- Floor of a countertop dehydrator's drying chamber; it passes the cabinet's weight to four feet. 30,000 a year.
- Datum: middle of the upper face, x right, y back.
- Chamber walls stand on it at x = ±151, with flanges reaching out to ±165. These lie flat on the floor, and have a 5.5 mm hole round each foot screw, which leaves room for a collar. A fan guard stands across it at y = 123.
- Feet: eight ST3.5 tapping screws (pitch 1.3 mm) come up from below at x = ±160.5, y = ±181 and ±206, through a 0.6 mm casing flange.
- A heater bracket stands at x = 7, y = 165. Its screw comes from below into the bracket's own nut.
- Load: 16 kg with food, 40 N a foot, or 80 N if it rocks on two.
- Room: x ±169, y ±214. Below the front edge, the feet reach inward to x = ±129.5.
- Crumbs are wiped out forward over the front edge. Warm, damp air.

The floor must stay flat and let crumbs out, so nothing may rise at the front. I use 0.6 mm stainless 430, blanked, pressed and pierced. The sheet is 336 mm wide and 427 mm deep. Its front and back edges are stiffened by lips that turn down 6 mm; they are 254 mm wide, which leaves 2.5 mm to each front foot.

A tapping screw needs more than 0.6 mm of sheet, under half a pitch. Eight collars are therefore plunged upward, with a 2.6 mm bore. From underside to rim they measure 1.5 mm, rounded mouth included, against the 1.3 mm pitch. They stand 0.9 mm above the floor, but outside the chamber walls, so they never catch a cloth.

The bracket's screw only passes through, so it gets a plain 4.5 mm hole.

The part in OpenSCAD (millimetres):

```openscad
// Base.

$fn = 96;

WIDTH = 340;
T = 0.6;
BEND_R = 0.6;
FLANGE = 14;
NOTCH = 1.6;
SIDE = WIDTH / 2;
END = 213.5;
// its lips turn down between the feet, so the floor wipes out
BASE_W = 336;
BASE_LIP = 6;
BASE_LIP_W = 254;
FOOT_W = 18;
REAR_FOOT_L = 40;
FOOT_IN = 0.5;
FOOT_X = SIDE - FOOT_IN - FOOT_W / 2;
FOOT_Y = END - REAR_FOOT_L / 2;
FOOT_SCREW_PITCH = 25;
HEATER_Y = 165;
CLEAR = 4.5;
PILOT = 2.6;
COLLAR = 0.9;    // height of a plunged collar
COLLAR_R = 0.7;  // mouth of a plunged collar
THROAT = 7;      // from a spring nut's screw to the sheet's edge
FOOT_SCREW_YS = [for (end = [-1, 1], way = [-1, 1]) end * (FOOT_Y + way * FOOT_SCREW_PITCH / 2)];
FOOT_SCREWS = [for (side = [-1, 1], y = FOOT_SCREW_YS) [side * FOOT_X, y]];
STAY_SCREW = [FLANGE - THROAT, HEATER_Y];

eps = 0.01;

// Quarter arc of a collar's section, from the sheet up to the collar's wall
function collar_arc(r) = [
    for (a = [270 : -360 / $fn : 180])
        [PILOT / 2 + COLLAR_R + r * cos(a), COLLAR_R - T + r * sin(a)]
];

module collar() {
    rotate_extrude()
        polygon(concat(
            [[0, -T / 2], [PILOT / 2 + COLLAR_R, -T / 2]],
            collar_arc(COLLAR_R - T),
            [[PILOT / 2 + T, COLLAR], [0, COLLAR]]
        ));
}

module collar_bore() {
    rotate_extrude()
        polygon(concat(
            [[0, -T - eps], [PILOT / 2 + COLLAR_R, -T - eps]],
            collar_arc(COLLAR_R),
            [[PILOT / 2, COLLAR + eps], [0, COLLAR + eps]]
        ));
}

// The flat sheet, with its collars plunged up
module sheet() {
    difference() {
        union() {
            translate([-BASE_W / 2, -(END - NOTCH), -T])
                cube([BASE_W, 2 * (END - NOTCH), T]);
            for (p = FOOT_SCREWS) translate(p) collar();
        }
        for (p = FOOT_SCREWS) translate(p) collar_bore();
    }
}

// Section across the ends, with its two upper corners rounded
module bend_section(end, bottom, top, r) {
    hull() {
        for (side = [-1, 1])
            translate([side * (end - r), top - r]) circle(r);
        translate([-end, bottom]) square([2 * end, top - r - bottom]);
    }
}

// The middle of the sheet, with a lip folded down at each end
module lips() {
    rotate([90, 0, 90])
        linear_extrude(BASE_LIP_W, center = true)
            difference() {
                bend_section(END, -BASE_LIP, 0, BEND_R + T);
                bend_section(END - T, -BASE_LIP - eps, -T, BEND_R);
            }
}

difference() {
    union() {
        sheet();
        lips();
    }
    translate([STAY_SCREW.x, STAY_SCREW.y, -T - eps])
        cylinder(d = CLEAR, h = T + 2 * eps);
}
```
